This is the finger piece between knuckle and middle joint of a powered prosthetic hand; we need 78 a year. Datum: knuckle axis and finger centreline, z to the tip, y to the back, x to the thumb side.

- Knuckle: 3 mm pin, held by this part. A bush 13.76 mm long turns on it, in a bracket at x −6 to −1.
- Pull link, 1.5 mm thick at x = 3, on a 2.5 mm pin at y −7.2, z 7.2: up to 200 N.
- Middle joint at z 49: this part holds a 4 mm bush inside a 6.5 mm fork. The next segment's root is a 7.8 mm radius ball and bends 90 degrees.
- A 1.5 mm link on a 2 mm pin at y −1.1, z 53.1; another runs lengthwise through the middle plane.
- Palm side: touch sensor 7.6 × 15.8 mm, head centred at z 28.9, with its lead led inside.

The finger carries 11 N at z 44. Fingers stand 21 mm apart. It is worn in sweat, under a glove.

The links need a hollow piece with a rounded outside. At 78 a year I cast it in A356 by the lost-wax process, ream the cross holes in a jig and paint it.

It is 18.4 mm wide, which leaves 2.6 mm to the next finger. The cheeks stand 13 mm apart. Seats milled 0.4 mm into each make 13.8 mm, so the knuckle bush has 0.04 mm of end play.

The root is open toward the palm for bracket and pull link. A boss stands 0.15 mm beside that link, so its pin is held close to the 200 N.

At the far end two 2 mm tongues, 2 mm apart, hold the joint bush and the short link's pin, with the links running between them. The socket clears the next segment's ball by 0.35 mm.

The sensor's pocket leaves over 1 mm of wall. Two more cross holes take pins: one guides the leads at the knuckle, the other ties the cheeks near the middle joint.

CAD program (build123d, mm):

```python
"""First segment."""

import math
from bisect import bisect
from functools import cache
from itertools import accumulate
from build123d import *

ROD_OFFSET = 3  # drive link and rod lie beside the finger's middle plane
FIRST = 49
MIDDLE_BEND = 90
SHORT_AT = (4.2, 15)  # short link, on the first segment's tongues
DRIVE_AT = (10.2, 45)  # drive link, on the first segment
JOINT_PIN, DRIVE_PIN, LINK_PIN = 3, 2.5, 2
ROOT_KEEPER = (5.8, 4.5)
FAR_TIE = (6.2, -11)  # a cross pin that ties a first segment's cheeks, from its middle joint
BUSH_D, KNUCKLE_FLANGE = 4, 4.6
TIGHT = 0.02
JOINT_SEAT, DRIVE_SEAT, LINK_SEAT = JOINT_PIN - TIGHT, DRIVE_PIN - TIGHT, LINK_PIN - 0.012  # reamed under size, for m6 pins
ROOT_DOME = 10.5
MIDDLE_BALL = 7.8
JOINT_GAP = 0.35
RIM_BACK = 1.7  # a socket's rim ends this far short of its joint's axis
CHEEK = 6.5  # half the room between a first segment's cheeks
SLOT = 1
TONGUE = 3
SEAT = 0.4
KNUCKLE_CUTTER = 3
BRIDGE = (1.3, -1.2)  # behind this corner a middle segment's ball is solid, round the long link's pin
BOSS, NOSE = 3.2, 1.9  # radii of a tongue round its joint and round the short link's pin
DRIVE_BOSS = 2.9  # radius of the boss that carries the drive pin, right beside its link
WEB_TOP = 0.25  # y to which the webs beside the tongues rise
SENSOR_D = 7.6
SENSOR_TAIL = 6.35
SENSOR_LENGTH = 15.8
FIRST_PAD_Y = -9.9
TAB_SINK = 5
TAB_BACK = 10.3
LINK_T = 1.5


def first_rows(length):
    return [(0, 9.2, -11.5, 10.5, 2.5), (9, 9.2, -11.8, 10.2, 2.6), (length - 14, 9, -10.5, 9.3, 2.25), (length - 1, 9, -9.1, 9, 2)]


def polar(place, turned=0):
    """(y, z) of a polar place on a segment that is bent by so many degrees."""
    radius, angle = place
    return (-radius * math.sin(math.radians(angle + turned)), radius * math.cos(math.radians(angle + turned)))


def plus(*points):
    return tuple(map(sum, zip(*points)))


def evenly(rows, count):
    """Rows at even steps, on curves that pass through the given ones and never overshoot them."""
    steps = [max(abs(v - u) for u, v in zip(a, b)) for a, b in zip(rows, rows[1:])]
    rates = [[(v - u) / h for u, v in zip(a, b)] for a, b, h in zip(rows, rows[1:], steps)]
    slopes = [rates[0], *([2 * p * q / (p + q) if p * q > 0 else 0 for p, q in zip(a, b)] for a, b in zip(rates, rates[1:])), rates[-1]]
    run, out = [0, *accumulate(steps)], []
    for i in range(count):
        s = run[-1] * i / (count - 1)
        k = min(bisect(run, s), len(steps)) - 1
        t, h = (s - run[k]) / steps[k], steps[k]
        out.append([(1 + 2 * t) * (1 - t) ** 2 * a + t * (1 - t) ** 2 * h * p + t * t * (3 - 2 * t) * b + t * t * (t - 1) * h * q
                    for a, b, p, q in zip(rows[k], rows[k + 1], slopes[k], slopes[k + 1])])
    return out


def oval(plane, half_x, half_y, full):
    """A closed outline between ellipse and rectangle; its seam lies on the palm side, off the middle."""
    points = []
    for k in range(16):
        c, s = math.cos(math.radians(22.5 * k - 67.5)), math.sin(math.radians(22.5 * k - 67.5))
        r = (abs(c) ** full + abs(s) ** full) ** (-1 / full)
        points.append(plane.from_local_coords((half_x * r * c, half_y * r * s, 0)))
    return Wire([Edge.make_spline(points, periodic=True, parameters=list(range(17)))])


def segment_skin(rows, dome):
    """A finger segment's outside, with a domed root of that depth behind its joint."""
    _, half, palm, back, full = rows[0]
    root = [(-dome * math.cos(t), half * math.sin(t), palm * math.sin(t), back * math.sin(t), full) for t in map(math.radians, (8, 18, 30, 42, 54, 66, 78))]
    return Solid.make_loft([oval(Plane((0, (y0 + y1) / 2, z), (1, 0, 0), (0, 0, 1)), w, (y1 - y0) / 2, n) for z, w, y0, y1, n in evenly(root + rows, 26)])


def slab(profile, x0, x1):
    """A (y, z) sketch drawn out across the hand from x0 to x1."""
    return Compound([Solid.extrude(Plane.YZ.offset(x0) * face, (x1 - x0, 0, 0)) for face in profile.faces()])


def outline(*points):
    return Face(Wire.make_polygon([(*p, 0) for p in points]))


def oblong(x0, x1, y0, y1):
    return outline((x0, y0), (x1, y0), (x1, y1), (x0, y1))


def upright(profile, y0, y1):
    """An (x, z) sketch drawn out through the hand from y0 to y1."""
    return Compound([Solid.extrude(Plane.XZ.offset(-y0) * face, (0, y1 - y0, 0)) for face in profile.faces()])


def block(x0, x1, y0, y1, z0, z1):
    return Solid.make_box(x1 - x0, y1 - y0, z1 - z0, Plane((x0, y0, z0)))


def rod(d, start, way, length):
    return Solid.make_cylinder(d / 2, length, Plane(start, z_dir=way))


def cross_hole(d, at, reach=12):
    return rod(d, (-reach, *at), (1, 0, 0), 2 * reach)


def socket(length, ball, bend, cutback):
    """What a segment gives up at its far end: the next one's ball, and room for it to bend."""
    radius = ball + JOINT_GAP
    with BuildPart() as room:
        with BuildSketch(Plane.XZ):
            with BuildLine():
                CenterArc((0, 0), radius, -90, 85)
                Polyline((radius * math.cos(math.radians(5)), -radius * math.sin(math.radians(5))), (radius + 1.3, 16), (0, 16), (0, -radius))
            make_face()
        revolve(axis=Axis.Z)
    rim = outline((20, -RIM_BACK), (-1, -RIM_BACK), (-21, -RIM_BACK - 20 * math.tan(math.radians(cutback))), (-21, 20), (20, 20))
    return [Pos(0, 0, length) * Rot(bend, 0, 0) * Rot(0, 0, -90) * room.part, Pos(0, 0, length) * slab(rim, -20, 20)]


def first_pad(length):
    """Where a first segment's sensor lies: under its head, y toward the tip."""
    return Plane((0, FIRST_PAD_Y, length / 2 + 4.4), (1, 0, 0), (0, -1, 0))


def sensor_outline(grow=0):
    """The round head and the short tail, which ends in the solder tabs."""
    tail = SENSOR_LENGTH - SENSOR_D / 2 + grow
    with BuildSketch() as plan:
        Circle(SENSOR_D / 2 + grow)
        Rectangle(SENSOR_TAIL + 2 * grow, tail, align=(Align.CENTER, Align.MAX))
    return plan.sketch.face()


def seat(half, cutter, ends, floor):
    """What the mill takes between two cheeks: its outline, in x and along the segment, and the level of its floor beyond the pin."""
    with BuildSketch() as plan:
        add(oblong(-half - SEAT, half + SEAT, *ends))
        fillet(vertices(), cutter / 2 + 0.05)
    return plan.sketch, floor


def first_seats():
    return [seat(CHEEK, KNUCKLE_CUTTER, (-14, (KNUCKLE_FLANGE + KNUCKLE_CUTTER) / 2), KNUCKLE_FLANGE / 2 + 0.1)]


def first_bore(end):
    """The hollow of a first segment, open at its root and, for bracket and drive link, toward the palm."""
    with BuildPart() as bore:
        for z, palm, back, corner in ((-30, -9.1, 7.9, 4.8), (14, -8.9, 7.9, 4.8), (end - 11, -8.2, 7.6, 6.2), (end, -8.2, 7.6, 6.2)):
            with BuildSketch(Plane.XY.offset(z)):
                with Locations((0, (palm + back) / 2)):
                    RectangleRounded(2 * CHEEK, back - palm, corner)
        loft(ruled=True)
        add(block(-CHEEK, CHEEK, -20, 4.5, -30, 10.6))
        gusset = outline((-10.2, end - 19), (WEB_TOP, end - 9.5), (-10.2, end - 9.5))  # ties each tongue to its cheek
        add([slab(gusset, *span) for span in ((-10, -SLOT - 1), (SLOT + 1, 10))], mode=Mode.SUBTRACT)
        (y, z), beside = polar(DRIVE_AT), ROD_OFFSET + LINK_T / 2 + 0.15
        with BuildSketch(Plane.YZ.offset(beside)):
            Polygon((-21, z - DRIVE_BOSS), (y + DRIVE_BOSS, z - DRIVE_BOSS), (y + DRIVE_BOSS, end - 11), (-21, end - 11), align=None)
            fillet(vertices().group_by(Axis.X)[-1].sort_by(Axis.Y)[0], DRIVE_BOSS)
        extrude(amount=6, mode=Mode.SUBTRACT)
    return bore.part


def first_tongues(length):
    """Two ribs that rise from the palm-side wall and carry the middle joint and the short link's pin."""
    nose = polar(SHORT_AT)
    with BuildSketch() as side:
        Polygon((-9.1, -18), (BRIDGE[0] - 0.3, -8.9), (BRIDGE[0] - 0.3, 0), plus(nose, (NOSE, 0)), plus(nose, polar((NOSE, 65))), (-8.5, -8), align=None)
        Circle(BOSS)
        with Locations(nose):
            Circle(NOSE)
    return [Pos(0, 0, length) * slab(side.sketch, *span) for span in ((-TONGUE, -SLOT), (SLOT, TONGUE))]


@cache
def first_casting(length):
    with BuildPart() as part:
        add(segment_skin(first_rows(length), ROOT_DOME))
        add(socket(length, MIDDLE_BALL, MIDDLE_BEND, 38), mode=Mode.SUBTRACT)
        add(first_bore(length), mode=Mode.SUBTRACT)
        add(first_tongues(length))
        add(first_pad_pocket(length), mode=Mode.SUBTRACT)
    return part.part


def first_pad_pocket(length):
    return first_pad(length) * Solid.extrude(sensor_outline(0.2), (0, 0, 15))


def first_holes(length):
    """Cross holes of a first segment: diameter and (y, z)."""
    return [(JOINT_SEAT, (0, 0)), (DRIVE_SEAT, polar(DRIVE_AT)), (BUSH_D, (0, length)), (LINK_SEAT, plus((0, length), polar(SHORT_AT))), (LINK_SEAT, ROOT_KEEPER),
            (LINK_SEAT, plus((0, length), FAR_TIE))]


length = FIRST

with BuildPart() as part:
    add(first_casting(length))
    add([upright(plan, -20, floor) for plan, floor in first_seats()], mode=Mode.SUBTRACT)
    add([cross_hole(d, at) for d, at in first_holes(length)], mode=Mode.SUBTRACT)
    add(first_pad(length) * rod(TAB_SINK / 2, (0, -TAB_BACK, 1), (0, 0, -1), 4), mode=Mode.SUBTRACT)

result = part.part
```
